A delivery robot's spine is an open-topped box that holds the battery. This part is its left half; a right half meets it at x = 0. Datum: x from the centreline, y rearward from the middle axle, z from the ground.

- Outer wall at x = 58, underside at z = 84, length y = ±312.
- Deck on top at z = 224, on M5 screws at x = 75, y = 0 and ±192. Beyond y = ±284 it is no wider than the box.
- Bulkheads at y = 0 and ±240: M5 at z = 146 in the wall and x = 26 in the floor. Each brings 690 N upward.
- End covers: M4 at y = ±300, z = 152 and 205.
- Cable sockets at z = 198: M16 at y = -172, 106, 172; M12 at y = ±140.
- Battery runner: 3.5 mm screws at z = 112, y = -45, 120, 270. Battery stop: M5 at y = -85.5, z = 128 and 148.
- Brake resistor: M4 at z = 114, y = -268 and -212; it needs the wall for cooling.
- Dock: M4 at (22, -108). Drain: M12 at (32, -150).
- Butyl tape, 13 mm high and 3 mm thick, seals the joint with the deck. It runs the whole length of the wall's inside, from z = 211 to 224.
- Wet, salted roads; 50 a year.

The half must be stiff, watertight and able to carry heat from the resistor, so it is 2 mm 5052 aluminium, which bends and welds well. A closed-sided box 140 mm deep and 116 mm wide is too deep to bend in one piece. Splitting it along the floor leaves two bends a side, with a 5 mm inside radius, and one straight weld. Powder coat follows the welding.

The top flange turns outward to x = 86, so the deck's screws stay outside the battery's room. It stops at y = ±280. A 4 mm relief, cut 10 mm down from the deck, separates it from the plain wall ends, over which the end covers slide. The covers don't reach the relief; the deck's butyl tape closes it, and laps 3 mm below it.

All holes are laser cut in the flat. Those for the bulkheads' wall screws, deck, covers and dock take clinch nuts, since 2 mm of aluminium holds too little thread. The sockets get round holes with 0.3 mm of play.

The part in CadQuery (millimetres):

```python
"""Left chassis half."""

import cadquery as cq

DECK = (350, 568, 60)
DECK_Z = 224
POST_W = 15
FOOT = 6
RESISTOR = (44, 28, 18)
RESISTOR_AT = (-240, 114)
BOX_W, BOX_LOW, BOX_END, BOX_T, BOX_R, FLANGE_X = 116, 84, 312, 2, 5, 86
DECK_SCREWS = [(75, y) for y in (-192, 0, 192)]
FLOOR_SCREW_X = 26
LEG_SCREW_Z = 146
VENT_AT = (32, -150)
SOCKET_Z, WHEEL_SOCKET_Y, MIDDLE_SOCKET_Y, SERVO_SOCKET_Y = 198, 172, 106, 140
BATTERY_FRONT = -75
RUNNER_Z = 112
RUNNER_Y = 120
RUNNER_SCREWS = (-165, 0, 150)
STOP_Z = 138
STOP_SCREWS = (-10, 10)
BUMPER = (10, 3)
DOCK_SCREWS = [(22, -108)]
NOSE_SCREW_Y, NOSE_SCREWS_Z = 300, (152, 205)
AXLE_PITCH = 240
CLEAR = {3: 3.4, 4: 4.5, 5: 5.5, 6: 6.6}
CLINCH = {3: (4.2, 6.3, 1.5), 4: (5.4, 7.9, 2), 5: (6.4, 8.7, 2)}  # shank, body, height
WALL_X = BOX_W / 2
RESISTOR_SCREWS = [(RESISTOR_AT[0] + s * (RESISTOR[0] / 2 + FOOT), RESISTOR_AT[1]) for s in (-1, 1)]
STOP_Y = BATTERY_FRONT - BUMPER[1] - POST_W / 2
AXLES = {"front": -AXLE_PITCH, "middle": 0, "rear": AXLE_PITCH}
WHEEL_SOCKETS = (-WHEEL_SOCKET_Y, MIDDLE_SOCKET_Y, WHEEL_SOCKET_Y)
SERVO_SOCKETS = (-SERVO_SOCKET_Y, SERVO_SOCKET_Y)
RELIEF_Z = DECK_Z - 10


def wall_holes(places, d):
    """Pins through the wall, at (y, z)."""
    return cq.Workplane("YZ", origin=(WALL_X - BOX_T, 0, 0)).pushPoints(places).circle(d / 2).extrude(BOX_T)


def flat_holes(places, d, z):
    """Pins through the floor or the flange, at (x, y), up from z."""
    return cq.Workplane("XY", origin=(0, 0, z)).pushPoints(places).circle(d / 2).extrude(BOX_T)


def make_left_chassis_half():
    """Half of the floor, a wall and its flange; the box is too deep to bend in one, so two halves are welded along the floor."""
    inner, outer = WALL_X - BOX_T, WALL_X
    bend = BOX_R + BOX_T

    # floor and wall, over the full length
    half = (
        cq.Workplane("XZ")
        .moveTo(0, BOX_LOW)
        .lineTo(outer - bend, BOX_LOW)
        .tangentArcPoint((outer, BOX_LOW + bend), relative=False)
        .lineTo(outer, RELIEF_Z)
        .lineTo(inner, RELIEF_Z)
        .lineTo(inner, BOX_LOW + bend)
        .tangentArcPoint((outer - bend, BOX_LOW + BOX_T), relative=False)
        .lineTo(0, BOX_LOW + BOX_T)
        .close()
        .extrude(BOX_END, both=True)
    )

    # flange
    flange = (
        cq.Workplane("XZ")
        .moveTo(outer, RELIEF_Z)
        .lineTo(outer, DECK_Z - bend)
        .tangentArcPoint((outer + BOX_R, DECK_Z - BOX_T), relative=False)
        .lineTo(FLANGE_X, DECK_Z - BOX_T)
        .lineTo(FLANGE_X, DECK_Z)
        .lineTo(outer + BOX_R, DECK_Z)
        .tangentArcPoint((inner, DECK_Z - bend), relative=False)
        .lineTo(inner, RELIEF_Z)
        .close()
        .extrude(DECK[1] / 2 - 4, both=True)
    )

    # a bend relief, then the plain end
    end_y = (DECK[1] / 2 + BOX_END) / 2
    ends = (
        cq.Workplane("XY", origin=(0, 0, RELIEF_Z))
        .pushPoints([(WALL_X - BOX_T / 2, end * end_y) for end in (-1, 1)])
        .rect(BOX_T, BOX_END - DECK[1] / 2)
        .extrude(DECK_Z - 0.2 - RELIEF_Z)
    )
    half = half.union(flange).union(ends)

    half = (
        half
        .cut(wall_holes([(y, LEG_SCREW_Z) for y in AXLES.values()], CLINCH[5][0]))
        .cut(wall_holes([(end * NOSE_SCREW_Y, z) for end in (-1, 1) for z in NOSE_SCREWS_Z], CLINCH[4][0]))
        .cut(wall_holes([(RUNNER_Y + y, RUNNER_Z) for y in RUNNER_SCREWS], 4))
        .cut(wall_holes([(y, SOCKET_Z) for y in WHEEL_SOCKETS], 16.3))  # M16 panel sockets
        .cut(wall_holes([(y, SOCKET_Z) for y in SERVO_SOCKETS], 12.3))  # M12 panel sockets
        .cut(flat_holes([(FLOOR_SCREW_X, y) for y in AXLES.values()], 6, BOX_LOW))
        .cut(flat_holes(DOCK_SCREWS, CLINCH[4][0], BOX_LOW))
        .cut(wall_holes([(STOP_Y, STOP_Z + z) for z in STOP_SCREWS], CLEAR[5]))
        .cut(wall_holes(RESISTOR_SCREWS, 5))
        .cut(flat_holes([VENT_AT], 12.3, BOX_LOW))
        .cut(flat_holes(DECK_SCREWS, CLINCH[5][0], DECK_Z - BOX_T))
    )
    return half


result = make_left_chassis_half()
```
